This pulley takes a toothed belt's pull and turns a wheel axle of a pool robot.

The belt has round teeth of 5 mm pitch and is 9 mm wide. It comes from a 19-tooth pulley at 60 rpm, and the axle should turn at about 32 rpm, either way. If one axle gets the motor's whole torque, yours carries 6.6 N m. The other pulley guides the belt's outboard edge; the inboard edge is yours to guide.

The axle is a 10 mm stainless bar. A loose 4 x 24 mm dowel passes through it crosswise to carry the torque, and must not slide out. From the dowel's axis, the belt's centre lies 3 mm inboard and the face of a retaining clip 18.5 mm inboard. Outboard, a bearing begins after 4.9 mm. The pulley is pushed on along the axle, over the dowel.

It works in pool water. 40,000 a year.

A ratio of 36 to 19 gives 31.7 rpm, so the pulley has 36 teeth on an 11 mm track. A 1.5 mm flange, 61 mm across, guides the belt's inboard edge. There is none outboard, and the tool opens that way.

The dowel lies in a slot of 24.3 x 4.05 mm, open outboard. The pulley slides over it, and the slot's closed ends keep it from creeping out. Each 7 mm end of the dowel takes 6,630 / 17 = 390 N. The dowel is round and the slot's wall flat, so they touch along a line, and the plastic yields there until the contact is wide enough. At acetal's yield stress of about 65 N/mm² that takes 390 / (7 x 65) = 0.86 mm, a dent some 0.05 mm deep. The drive can bear that much play, and acetal runs wet.

A 16 mm hub reaches 10 mm inboard from the track to meet the clip, which holds the pulley on the dowel. Between hub and rim the body is recessed to a 2.5 mm web with six 1.8 mm ribs. Even the material under the slot is cored from behind, to keep the walls near 2.5 mm.

The model, in FreeCAD:

```python
"""Axle pulley. z = 0 is the inboard edge of the belt's track and z runs outboard; the dowel lies along x at z = 8.5."""

import math
import FreeCAD as App
import Part
from FreeCAD import Vector

WALL = 2.5  # covers and small mouldings
DRAFT = 1
PIN_DRAFT = 0.6  # bosses, core pins and guides
AXLE_D = 10
DOWEL_D, DOWEL_L = 4, 24  # ISO 2338
BELT_PITCH = 5
BELT_LAND = 0.57
BELT_TOOTH_R = 1.49
HTD_ROOT, HTD_DEPTH, HTD_FLANK = 2.9, 2.2, 6  # grooves of the pulleys
AXLE_TEETH = 36
PULLEY_R = AXLE_TEETH * BELT_PITCH / (2 * math.pi)
PULLEY_W, PULLEY_FLANGE, PULLEY_HUB_D, PULLEY_HUB_L = 11, 1.5, 16, 8.5
PULLEY_PIN, PULLEY_CLIP = 8.5, PULLEY_FLANGE + PULLEY_HUB_L  # from z = 0: the dowel's axis outboard, the clip's face inboard


def lean(angle, depth):
    return depth * math.tan(math.radians(angle))


def oblong(length, width, r=0, x=0, y=0):
    return [(x + i * length / 2, y + k * width / 2, r) for i, k in ((1, -1), (1, 1), (-1, 1), (-1, -1))]


def outline(corners, inset=0, z=0):
    """The anticlockwise convex polygon with its corners rounded, moved inward by inset."""
    points, bends = [Vector(x, y, z) for x, y, _ in corners], []
    for k, (*_, r) in enumerate(corners):
        a = (points[k] - points[k - 1]).normalize()
        b = (points[(k + 1) % len(points)] - points[k]).normalize()
        turn = math.atan2(a.cross(b).z, a.dot(b))
        inward = Vector(-a.y - b.y, a.x + b.x, 0).normalize()
        corner = points[k] + inward * (inset / math.cos(turn / 2))
        r = r - inset if r else 0
        reach = r * math.tan(turn / 2)
        bends.append((corner - a * reach, corner + inward * (r / math.cos(turn / 2) - r), corner + b * reach))
    edges = []
    for k, (start, middle, end) in enumerate(bends):
        edges.append(Part.LineSegment(bends[k - 1][2], start).toShape())
        if (end - start).Length > 1e-6:
            edges.append(Part.Arc(start, middle, end).toShape())
    return Part.Wire(edges)


def ruled(a, b):
    """The solid between two like outlines, with true planes for its flat sides."""
    solid, faces = Part.makeLoft([a, b], True, True), []
    if not any(isinstance(face.Surface, Part.BSplineSurface) for face in solid.Faces):
        return solid
    for face in solid.Faces:
        straight = all((e.Vertexes[-1].Point - e.Vertexes[0].Point).Length > e.Length - 1e-7 for e in face.Edges)
        if straight:
            points = [v.Point for v in face.OuterWire.OrderedVertexes]
            face = Part.Face(Part.makePolygon(points + points[:1]))
        faces.append(face)
    return Part.Solid(Part.Shell(faces))


def drafted(corners, z0, z1, draft=DRAFT):
    """A prism from z0 to z1 that narrows toward z1 by the draft."""
    return ruled(outline(corners, 0, z0), outline(corners, lean(draft, abs(z1 - z0)), z1))


def peg(d, z0, z1, draft=PIN_DRAFT):
    """A round boss or core pin, d across at z0, that narrows toward z1 by the draft."""
    height = abs(z1 - z0)
    return Part.makeCone(d / 2, d / 2 - lean(draft, height), height, Vector(0, 0, z0), Vector(0, 0, math.copysign(1, z1 - z0)))


def polar(shape, count):
    """Copies of the shape, evenly spaced about z."""
    return [shape.rotated(Vector(0, 0, 0), Vector(0, 0, 1), k * 360 / count) for k in range(count)]


def pulley_track(teeth, z0, z1):
    """An HTD toothed face that narrows toward z1."""
    r = teeth * BELT_PITCH / (2 * math.pi) - BELT_LAND
    root, mouth, bend = r - HTD_DEPTH, HTD_ROOT / 2 + lean(HTD_FLANK, HTD_DEPTH + 1), BELT_TOOTH_R
    groove = drafted([(root, -HTD_ROOT / 2, bend), (r + 1, -mouth, 0), (r + 1, mouth, 0), (root, HTD_ROOT / 2, bend)], z0, z1, -PIN_DRAFT)
    return peg(2 * r, z0, z1).cut(polar(groove, teeth))


def ring_pocket(inner, outer, floor, mouth):
    """A drafted groove between two radii that opens toward mouth."""
    return peg(2 * outer, floor, mouth, -DRAFT).cut(peg(2 * inner, floor, mouth, DRAFT))


def pinned_bore(z0, z1):
    """The bore for an axle: it opens both ways from z = 0, with a lead-in at z0."""
    r = AXLE_D / 2 + 0.04
    wide = r + lean(PIN_DRAFT, -z0)
    lead_in = Part.makeCone(r + 0.6, wide, 0.5, Vector(0, 0, z0))
    inboard = Part.makeCone(wide, r, -z0 - 0.5, Vector(0, 0, z0 + 0.5))
    return lead_in.multiFuse([inboard, peg(2 * r, 0, z1, -PIN_DRAFT)])


hub, rim, seat = PULLEY_HUB_D / 2, PULLEY_R - 5, PULLEY_PIN - DOWEL_D / 2

flange = Part.makeCylinder(PULLEY_R + 2, PULLEY_FLANGE, Vector(0, 0, -PULLEY_FLANGE))
pulley = pulley_track(AXLE_TEETH, 0, PULLEY_W).multiFuse([flange, peg(PULLEY_HUB_D, 0, -PULLEY_CLIP)]).removeSplitter()
pulley = pulley.cut(ring_pocket(hub, rim, WALL - PULLEY_FLANGE, PULLEY_W))

spoke = drafted(oblong(rim - hub + 1.6, 1.8, x=(rim + hub) / 2), 0, PULLEY_W - 2)
boss = drafted(oblong(DOWEL_L + 2 * WALL, DOWEL_D + 2 * WALL, 2), 0, PULLEY_W)
pulley = pulley.multiFuse(polar(spoke, 6)).removeSplitter()
pulley = pulley.fuse(boss).removeSplitter()

slot = drafted(oblong(DOWEL_L + 0.3, DOWEL_D + 0.05), seat, PULLEY_W, -PIN_DRAFT)  # the slot finds the dowel and shuts it in
pulley = pulley.cut(pinned_bore(-PULLEY_CLIP, PULLEY_W)).cut(slot)

core = drafted(oblong(DOWEL_L / 2 - hub, DOWEL_D + 0.4, 0.5, (DOWEL_L / 2 + hub) / 2 + 0.2), -PULLEY_FLANGE, seat - WALL)
pulley = pulley.cut([core, core.mirror(Vector(0, 0, 0), Vector(1, 0, 0))])  # cored out under the slot

result = pulley.removeSplitter()
Part.show(result)
```
